This part closes the underside of a robot arm's cast base and carries the controller board. Datum: its centre, with X through one board fixing.
- Base: a 71 mm round opening, with an O-ring round it in a groove that reaches 76.5 mm diameter. Four M2.5 threads on an 84 mm circle at 45°, 135°, 225° and 315°.
- The base's own M6 foot holes lie on a 94 mm circle at 0°, 90°, 180° and 270°. Keep clear of them.
- The foot stands on a flat plate. The part has 2.8 mm of depth and nothing may stand out below.
- Board: four fixings on a 61 mm circle at 0°, 90°, 180° and 270°, 12 mm above the underside.
- Two braking resistors, each with one 3.6 mm fixing hole, at (14.0, −2.4) and (2.4, −14.0). Together they give off 330 W for about a second.
- Splash-proof, IP54. 1,000 a year.

The part is a flat plate that seals, carries the board and soaks up heat, so I laser-cut it from 2.5 mm 5052-H32. That leaves 0.3 mm under it in the 2.8 mm depth.

A round plate big enough for screws on an 84 mm circle would run into the M6 holes. I use an 82 mm square with 29 mm corner radii. The corners reach out to the M2.5 screws. The flats face the foot holes and stop 3 mm short of them, and they still cover the O-ring groove by 2.7 mm.

The screw holes are countersunk from below, so the heads stay within the plate. Four 4.2 mm holes take clinched blind standoffs for the board and two 3 mm holes take clinched studs, and 5052 is soft enough for that. The plate weighs about 40 g, so 330 W for one second warms it by 330 / (40 × 0.9) = 9 K. Tumbling takes off the burrs.

The part in FreeCAD (millimetres):

```python
"""Bottom cover."""

import FreeCAD as App
import Part
from FreeCAD import Vector

CLEAR = {2: 2.2, 2.5: 2.7, 3: 3.2, 4: 4.3, 5: 5.3, 6: 6.6}
SUNK = 2.24  # ISO 10642: head to thread
COVER = (82, 82, 29)
COVER_THICK = 2.5
COVER_PCD = 84
COVER_M = 2.5
CONTROLLER_PCD = 61
CLINCH_D = 4.2
RESISTOR_AT = (11.6, 8.2)
RESISTOR_STUD = (3, 10)
FLIP = App.Placement(Vector(), App.Rotation(Vector(1, 0, 0), 180))


def pos(x, y, z=0):
    return App.Placement(Vector(x, y, z), App.Rotation())


def turn(angle):
    return App.Placement(Vector(), App.Rotation(Vector(0, 0, 1), angle))


def turned(outline):
    """An outline of (r, z) corners, revolved about Z."""
    points = [Vector(r, 0, z) for r, z in [*outline, outline[0]]]
    return Part.Face(Part.makePolygon(points)).revolve(Vector(), Vector(0, 0, 1), 360)


def spaced(count, start=0.0):
    return [(k + start) * 360 / count for k in range(count)]


def on_circle(d, angles, z=0, down=False):
    """Places on a bolt circle, their Z pointing out of the face."""
    places = [turn(a) * pos(d / 2, 0, z) for a in angles]
    return [p * FLIP for p in places] if down else places


def drills(places, d, depth):
    drill = Part.makeCylinder(d / 2, depth, Vector(0, 0, -depth))
    return [drill.transformed(p.toMatrix()) for p in places]


def sunk_hole(m, depth):
    """A countersunk clearance hole below its screw's head."""
    head, hole = SUNK * m / 2, CLEAR[m] / 2
    return turned([(0, 0), (head, 0), (hole, hole - head), (hole, -depth), (0, -depth)])


COVER_TURN = turn(45)  # the cover's axes stand 45° on from the controller board's own


def cover_screw_places(z=0):
    return on_circle(COVER_PCD, spaced(4, 0.5), z, True)


def resistor_places():
    """The resistors' studs, in the controller board's own axes."""
    return [pos(RESISTOR_AT[0], side * RESISTOR_AT[1]) for side in (-1, 1)]


length, width, radius = COVER
cover = Part.makeBox(length, width, COVER_THICK, Vector(-length / 2, -width / 2, 0))
corners = [e for e in cover.Edges if abs(e.Length - COVER_THICK) < 1e-6]
cover = cover.makeFillet(radius, corners)

holes = [sunk_hole(COVER_M, COVER_THICK).transformed(p.toMatrix()) for p in cover_screw_places()]
holes += drills(on_circle(CONTROLLER_PCD, spaced(4), COVER_THICK), CLINCH_D, COVER_THICK)
holes += drills([COVER_TURN.inverse() * place * FLIP for place in resistor_places()], RESISTOR_STUD[0], COVER_THICK)

result = cover.cut(holes)
Part.show(result)
```
